This screw corrects what a hand pipette delivers by shifting the upper stop of its stroke 1.5 mm either way, where 1.6 mm is 10 µL, while the volume reading stands still. It works inside an acetal thumbwheel, above the end of a hollow screw that serves as datum: the wheel has an M10 × 0.75 thread from 0 to 5 mm and a plain 10.2 mm bore from there to its top at 10 mm, and at mid-setting the stop face lies at 1.5 mm. A 2.5 mm stainless rod slides through the middle without grease, and its 3.6 mm collar presses up against the stop face with at most 6.3 N in use; the setting mustn't drift, a rubber ring of 7.5 mm bore and 1.5 mm cord is available as a brake, tools reach the part only from above, and the yearly need is 50,000.

The lower face is the stop, and the bore guides the rod, so the two must be square to each other. Turning cuts both in one chucking, with the thread. Brass suits it because the stainless rod slides in it dry. The bore is 2.6 mm, and the collar bears on the ring outside it: 6.3 N on 4.9 mm² is 1.3 MPa.

One turn of the 0.75 mm pitch is 0.75 / 1.6 × 10 = 4.7 µL, so a correction of 0.2 µL is still 15° of turn. At 8.5 mm long, the screw is flush with the wheel at mid-setting. Its thread covers the lower 5 mm, and 1.5 mm of that, above the chamfer, is still engaged at the highest setting.

The brake ring sits above the thread, in a groove 2 mm wide and 7.7 mm across its floor. In the 10.2 mm bore it is squeezed to 1.25 mm, or 17%.

Six tool holes, 1.2 mm wide and 1.8 mm deep, lie on a 5.2 mm circle. That leaves about 0.7 mm of brass toward both the bore and the groove.

The model, in build123d:

```python
"""Calibration screw, upright. z = 0 is its stop face, which at mid-setting lies 1.5 mm above the end of the hollow screw."""

from build123d import *

UP = (Align.CENTER, Align.CENTER, Align.MIN)
CAL_D = 10
CAL_H = 8.5
CAL_CHAMFER = 0.5
CAL_GROOVE = (5, 7)
BRAKE_SEAT_D = 7.7
TOOL_HOLES = 6
TOOL_HOLE_D = 1.2
TOOL_HOLE_L = 1.8
TOOL_HOLE_R = 2.6
ROD_D = 2.5
GUIDE_D = ROD_D + 0.1


def half_section(*points):
    """A face in XZ from (radius, z) corners, to revolve."""
    return Face(Wire.make_polygon([(r, 0, z) for r, z in points]))


def ring_section(r0, r1, z0, z1):
    return half_section((r0, z0), (r1, z0), (r1, z1), (r0, z1))


with BuildPart() as screw:
    Cylinder(CAL_D / 2, CAL_H, align=UP)
    chamfer(screw.edges().filter_by(GeomType.CIRCLE), CAL_CHAMFER)
    revolve(ring_section(BRAKE_SEAT_D / 2, CAL_D, *CAL_GROOVE), Axis.Z, mode=Mode.SUBTRACT)
    Hole(GUIDE_D / 2)
    with Locations((0, 0, CAL_H)), PolarLocations(TOOL_HOLE_R, TOOL_HOLES):
        Hole(TOOL_HOLE_D / 2, TOOL_HOLE_L)

result = screw.part
```
